- Closes the back of the open slot through which a vehicle's navigation scanner looks out, and joins the slot's floor to its roof.
- Datum: vehicle centre, floor level; y forward (mm).
- Floor plate: 3 mm aluminium, top at z 188. Roof plate: 3 mm aluminium, underside at z 230. Both reach x ±338.5 and come back to about y 180 at the sides.
- Scanner head: 56 across, centred at x 0, y 400, beam at z 215. It needs to see about 30° behind square on each side.
- The vehicle's side openings begin at y 185.
- Load: the roof with scanner and aerial, under 2 kg, and road shake.
- Must keep dust and stray cables out of the beam.
- 200 a year.

The scanner's view shapes this wall. A straight wall behind the head would cut off the rearward view at the sides, so the wall folds back in two wings, at about 30°, from a short flat behind the scanner to the start of the side openings. The flat is 90 mm wide at y 354, which leaves 17 mm behind the scanner's head.

The strip is 42 mm high, exactly the distance from floor to roof, so it also sets their spacing. Folded in plan, it stands stiffly on edge; under 2 kg, 1.5 mm sheet is plenty. 5052 takes the bends without cracking and welds to the two aluminium plates.

It is a plain rectangle when flat, cut by laser and bent twice with a 2 mm inside radius. After tacking to both plates it is painted black with them.

The part in CadQuery (millimetres):

```python
"""Bay wall. z = 0 is its lower edge, on top of the floor plate, 188 above floor level; x and y are the vehicle's."""

import math

import cadquery as cq

WIDTH = 690
SKIN = 1.5
SLOT_LOW, SLOT_TOP = 188, 230  # the scanner's slot round the nose
SLOT_END_Y = 185
FRAME_T = 4
BAY_WALL_T = 1.5
BAY_BACK_Y = 354
BAY_BACK_HALF = 45
BEND_R = 2  # inside radius


def mirrored(points):
    """A whole outline from its right half."""
    return [*points, *[(-x, y) for x, y in reversed(points)]]


BAY_HALF = WIDTH / 2 - SKIN - FRAME_T - 1
BAY_WALL = [(BAY_HALF - 1, SLOT_END_Y), (BAY_BACK_HALF, BAY_BACK_Y)]


def wall_side(offset):
    """One side of the wall, with sharp corners, at an offset outwards from its middle line."""
    (end_x, end_y), (back_x, back_y) = BAY_WALL
    angle = math.atan2(back_y - end_y, end_x - back_x)
    return mirrored(
        [
            (end_x + offset * math.sin(angle), end_y + offset * math.cos(angle)),
            (back_x + offset * math.tan(angle / 2), back_y + offset),
        ]
    )


outside = wall_side(BAY_WALL_T / 2)
inside = wall_side(-BAY_WALL_T / 2)

wall = (
    cq.Workplane("XY")
    .polyline([*outside, *reversed(inside)])
    .close()
    .extrude(SLOT_TOP - SLOT_LOW)
)

# the bends, inside and then outside
wall = wall.edges("|Z").edges(">>Y[-2]").fillet(BEND_R)
wall = wall.edges("|Z").edges(">>Y").fillet(BEND_R + BAY_WALL_T)

result = wall
```
